Here is the leg between a quadcopter's body and its skid. Heights are along the leg, from its lower end.

Below, it stands in a fitting with a 16.05 mm seat, 19 mm deep. A web 9.9 mm wide and 6.7 mm high crosses that seat in the plane in which the leg leans. Above, it pushes into a socket with a 15.97 mm seat, up to a shoulder at 165 mm. The socket's mouth is at 146 mm. On the leg's outer side a key 5.9 mm wide reaches 6.7 mm down from the shoulder. Web and key together must keep the skid pointing straight ahead.

The worst landing puts 36 N across the leg, 7 mm below its lower end, or twists it by 2 N m. Keep it light. The shop can't machine carbon. Yearly need: 2,000.

The two seats set a 16 mm outside diameter and 165 mm of length. What remains open is the wall. I take 1 mm, in roll-wrapped phenolic tube, which weighs about 10 g a leg.

Bending peaks at the socket's mouth, 153 mm from the load: 36 × 153 / 166 = 33 MPa. Rolled phenolic tube should stand more than twice that, to be confirmed by test.

The tube is sawn from stock ground outside to 16 h8, which is 15.973 to 16 mm, then faced and chamfered. Unground rolled tube varies too much for these seats: it could jam in the lower one or sit loose in both. The foot gets a slot 10 mm wide and 7 mm deep right across, which forks it over the web. The head gets a 6 mm notch on its outer side only, for the key. Both are milled in one set-up, because any angle between them would turn the skid. Their inner ends are rounded 3 mm.

The key is the hard spot. A 2 N m twist puts about 265 N on 3.7 mm of the 1 mm wall, some 72 MPa before the clamp helps, so this needs a test too.

The model, in CadQuery:

```python
"""Leg tube. Its foot is at z = 0, and +x points outward. Fork and notch lie in one plane, and so set the skid fore and aft."""

import cadquery as cq

LEAD_IN = 0.3
LEG_D = 16
LEG_L = 165
FORK_W, KEY_W, FORK_DEPTH, FORK_R = 10, 6, 7, 3  # the leg's foot forks over a web in the tee, and its head is notched for a key in the socket
TUBE_WALL = 1


def tube(diameter, length):
    return (
        cq.Workplane("XY")
        .circle(diameter / 2)
        .extrude(length)
        .faces("|Z")
        .edges()
        .chamfer(LEAD_IN)
        .faces(">Z")
        .workplane()
        .hole(diameter - 2 * TUBE_WALL)
    )


fork = cq.Workplane("XY").box(2 * LEG_D, FORK_W, 2 * FORK_DEPTH).edges("|X").fillet(FORK_R)
notch = cq.Workplane("YZ").center(0, LEG_L).slot2D(2 * FORK_DEPTH, KEY_W, 90).extrude(LEG_D)

leg = tube(LEG_D, LEG_L).cut(fork).cut(notch)

result = leg
```
